On a ride-on carrier, a control tower stands on a thin deck and sways. This part has to tie the tower to the chassis, crosswise, just in front of the engine.

Heights are from the deck's top face, widths from the machine's middle.
- Chassis side plates: inner faces at ±155, from -227 up to the deck.
- Deck: 4 mm sheet, cut open 280 mm wide round the pump. A cross slot 8.4 mm wide and 310.4 mm long spans that opening and runs 15 mm into the sheet at each side.
- Tower sides: 3 mm sheet, inner faces at ±229, standing on the deck.
- The pump and its housing slide through from the rear on an axis at +50, height -16. The housing is 104 mm in diameter. A hose tail under the pump reaches down to -88.

Load: a rider's sideways pull of 300 N on the rail, 844 mm up, with steady shaking from tracks and engine. Outdoors. One per machine, 400 a year.

A flat plate set crosswise is stiff in just the direction in which the tower sways, so this is one laser-cut piece of 8 mm S355 without folds.

Below the deck it is 310 mm wide and welded between the side plates. It passes up through the deck's slot, which also locates it, and then widens to ±229 to meet the tower's sides over a height of 88 mm.

The rider's pull makes 253 Nm, or about 550 N up and down at the two tower sides. Each ear reaches 74 mm beyond the side plate's inner face and is 48 mm tall at its root, so the stress there is only 13 MPa. The size serves stiffness.

The middle is open at the top, 220 mm wide and down to -97. The pump's hose tail passes with 9 mm to spare and the housing with 8 mm at its side. A web 65 mm deep stays below the opening and joins the halves.

CAD program (CadQuery, mm):

```python
"""Bulkhead. Ties the side plates together under the pump, and rises through the deck to carry the tower's sides.
Heights (z) run from the ground here; the deck's top face lies at 362."""

import cadquery as cq

PLATE = 8
SHEET = 3
FRAME_IN = 155
FRAME_TOP = 358
DECK_T = 4
DECK_TOP = FRAME_TOP + DECK_T
BULKHEAD_LOW = 200
BULKHEAD_TOP = 450
SADDLE_Y, SADDLE_Z, SADDLE_R = 110, 265, 50  # its opening for the pump
PANEL_IN = 232

wall = PANEL_IN - SHEET
half = [
    (FRAME_IN, BULKHEAD_LOW),
    (FRAME_IN, DECK_TOP),
    (wall, DECK_TOP),
    (wall, BULKHEAD_TOP),
    (wall - 20, BULKHEAD_TOP),
    (SADDLE_Y, DECK_TOP + 15),
    (SADDLE_Y, SADDLE_Z),
]
bulkhead = (
    cq.Workplane("YZ")
    .polyline(half + [(-y, z) for y, z in half[::-1]])
    .close()
    .extrude(PLATE / 2, both=True)
)

# the rounded corners of the opening, on both sides
for (y, z), radius in zip(half[-3:], (10, 30, SADDLE_R)):
    for side in (y, -y):
        bulkhead = (
            bulkhead.edges("|X")
            .edges(cq.selectors.NearestToPointSelector((0, side, z)))
            .fillet(radius)
        )

result = bulkhead
```
